- Job: in a laser cutter's slatted table, shield the fixed cross tube at mid-length from the beam. It is a wear part, changed by hand without tools.
- Datum: top face and centre line of that cross tube, which is 30 mm wide.
- Support plates 4 mm thick end on both sides of the tube, 30 mm apart, at 256 and 768 mm either way from the table's middle. They rise 20 mm above the datum.
- The table is 1560 mm wide inside.
- The sheet being cut lies on slat tips 60 mm above the datum and must not touch this part. The nearest slats stand 72 mm from the centre line.
- Exposure: 2 kW beam, molten spatter, falling scrap.
- 120 a year for new machines.

The part is there to be burnt, so it should be cheap stock that drops into place. I saw it from S235 box tube, 50 x 50 with a 2 mm wall, notch its lower edges, and leave it bare.

The support plates already form a pocket 30 mm wide and 20 mm deep. Both lower edges of the bar have a notch at each support plate, 8 mm long, 11 mm in and 22 mm up, which clears the plate by 2 mm at either side and above. The 28 mm left between two notches sits in the pocket with 1 mm a side and needs no screws. At 50 mm high the bar stops 10 mm below the slat tips, so the sheet rests on the points and not on a flat face. The length of 1556 leaves 2 mm at each end.

Solid bar of the same outline would weigh about 30 kg. The tube weighs 4.5 kg, and one person lifts it out like a slat.

A bar of 28 x 55 would fit the pocket without notches, but it would miss its job: over a 30 mm cross tube, it leaves 1 mm along each edge open to the beam, or 2 mm along one edge when it lies to the other side. Nor is 28 x 55 a size that box tube is stocked in. The stock tube of 50 x 50 reaches 10 mm past the cross tube on each side, and still 9 mm past one edge when it lies to the other side.

The model, in build123d:

```python
"""Divider bar. Lies loose on the cross tube, notched round the support plates' ends; it takes the beam, and is changed like a slat.
The origin is the bar's middle, 25 mm above the cross tube's top face; x runs along the bar, z up."""

from build123d import *

X, Y, Z = Vector(1, 0, 0), Vector(0, 1, 0), Vector(0, 0, 1)
CUT = Mode.SUBTRACT
TABLE_WIDTH = 1560
DIVIDER_BAR, DIVIDER_BAR_CORNER = (50, 50, 2), 4
SUPPORT_XS, NOTCH = (-768, -256, 256, 768), (8, 11, 22)  # notch round a support plate's end: length, depth from the bar's side, height


def both(v):
    return (-v, v)


def rounded(w, h, r, at=(0, 0)):
    with BuildSketch() as sketch:
        with Locations(at):
            if r == 0:
                Rectangle(w, h)
            elif 2 * r == min(w, h):
                SlotOverall(max(w, h), min(w, h), rotation=90 * (h > w))
            else:
                RectangleRounded(w, h, r)
    return sketch.face()


def prism(faces, axis, start, end, mode=Mode.ADD):
    """Extrudes a section along X (drawn in y, z), Y (drawn in x, z) or Z (drawn in x, y)."""
    plane, way = {"X": (Plane.YZ, X), "Y": (Plane.XZ, Y), "Z": (Plane.XY, Z)}[axis]
    faces = faces if isinstance(faces, list) else [faces]
    extrude([Pos(way * min(start, end)) * (plane * f) for f in faces], amount=abs(end - start), dir=way, mode=mode)


def tube(size, corner, axis, start, end):
    w, h, wall = size
    prism(rounded(w, h, corner), axis, start, end)
    prism(rounded(w - 2 * wall, h - 2 * wall, max(corner - wall, 0)), axis, start, end, CUT)


with BuildPart() as part:
    tube(DIVIDER_BAR, DIVIDER_BAR_CORNER, "X", *both(TABLE_WIDTH / 2 - 2))
    (w, h, _), (length, deep, high) = DIVIDER_BAR, NOTCH
    notches = [rounded(2 * deep, 2 * high, 0, (y, -h / 2)) for y in both(w / 2)]  # each is centred on a lower edge
    for x in SUPPORT_XS:
        prism(notches, "X", x - length / 2, x + length / 2, CUT)

result = part.part
```
